On three ports of a vacuum cross the bolts sit in a loose ring, so that instruments can be set at any angle; this piece stays on the tube and makes the seal. Depths count from the plane where the ring meets the mating CF40 flange. The ring surrounds the piece with a 48.3 mm pocket and pulls it forward with a flat rib at 7.2 mm, whose bore is 43.2 mm. It must turn freely by hand when unbolted. The tube has a 38.4 mm bore, is turned to 41.4 mm outside and ends at 4.8 mm. A 2 mm copper gasket, 48.15 mm outside, is bitten at 41.9 mm diameter by an edge 0.65 mm down, with 46 kN. Expect ultra-high vacuum inside and bakes at up to 450 °C. The shop makes 150 a year.

Everything here fits between a tube and a pocket, so the diameters come first. The outside is 48.1 mm, leaving 0.2 mm for the ring to turn. The seat is 41.5 mm, 0.1 mm over the tube, which leaves a skirt 3.3 mm thick.

The back is flat at 7.2 mm, with a 0.25 mm chamfer that clears the pocket's inner corner. It meets the rib between diameters 43.2 and 47.6: 314 mm², or 147 MPa under 46 kN. That calls for 316LN, with about 280 MPa yield. In a full bake the faces may still bed in a little.

In front, the outer flank falls at 20 degrees from the edge right to the rim, so the ring's pocket forms the gasket recess. Inside, a lip with a 1.5 mm land is fused to the tube's end. That seam is 4.5 mm from the edge, so the edge is checked afterwards.

It is turned from bar in two chuckings, gripped by its plain rim and never on the edge.

The part in build123d (millimetres):

```python
"""Knife insert."""

from math import radians, tan
from types import SimpleNamespace
from build123d import *

TUBE_D = 42.4  # cold drawn, EN ISO 1127 D4/T4
TUBE_WALL = 2
TUBE_BORE = TUBE_D - 2 * TUBE_WALL
CF40 = SimpleNamespace(d=70, thick=12.7, holes=6, hole_d=6.7, bolt_circle=58.7, recess_d=48.3, knife_d=41.9)
CF63 = SimpleNamespace(d=114, thick=17.5, holes=8, hole_d=8.4, bolt_circle=92.2, recess_d=82.5, knife_d=77.2)
KNIFE_DEPTH = 0.65
FLOOR_DEPTH = 1.2
OUTER_FLANK = 20  # degrees from the face
INNER_FLANK = 30  # degrees from the axis
STEP_D, STEP = 69, 0.5  # sunk middle of the CF63 floor
CF40.mouth_d, CF63.mouth_d = 40, 42
CF40.shoulder, CF63.shoulder = 4.8, 8.5  # face to the tube's end, under the weld
LIP = 1.5  # land of the weld lip, and the least depth of its weld
CF40.seat_d, CF63.seat_d = 41.5, 42  # counterbore for the spigot
EDGE_BREAK = 0.25
INSERT_D = CF40.recess_d - 0.2  # still runs in the ring's pocket after welding
POCKET_DEPTH = 7.2  # the rib begins near the ring's centre of gravity, so a loose ring hangs nearly square


def flank_point(cf, d):
    """Radius and height of the knife's outer flank at diameter d."""
    return d / 2, -KNIFE_DEPTH - (d - cf.knife_d) / 2 * tan(radians(OUTER_FLANK))


def throat(cf):
    """Half section from the knife's tip over floor and mouth to the back of the weld lip."""
    tip, mouth, bore = cf.knife_d / 2, cf.mouth_d / 2, TUBE_BORE / 2
    floor, lip = -FLOOR_DEPTH, LIP - cf.shoulder
    points = [(tip, -KNIFE_DEPTH), (tip - (FLOOR_DEPTH - KNIFE_DEPTH) * tan(radians(INNER_FLANK)), floor)]
    if cf is CF63:
        points += [(STEP_D / 2, floor), (STEP_D / 2 - STEP, floor - STEP)]
        floor -= STEP
    return points + [(mouth + EDGE_BREAK, floor), (mouth, floor - EDGE_BREAK),
                     (mouth, lip + mouth - bore), (bore, lip), (bore, -cf.shoulder)]


def tube_seat(cf, back, lead):
    """Half section of the counterbore, from the shoulder over its lead-in to the back face."""
    seat = cf.seat_d / 2
    return [(seat, -cf.shoulder), (seat, lead - back), (seat + lead, -back)]


with BuildPart() as insert:
    with BuildSketch(Plane.XZ):
        with BuildLine():
            Polyline(flank_point(CF40, INSERT_D), *throat(CF40), *tube_seat(CF40, POCKET_DEPTH, EDGE_BREAK),
                     (INSERT_D / 2, -POCKET_DEPTH), close=True)
        make_face()
    revolve(axis=Axis.Z)
    chamfer(insert.faces().sort_by(Axis.Z)[0].outer_wire().edges(), EDGE_BREAK)

result = insert.part
```
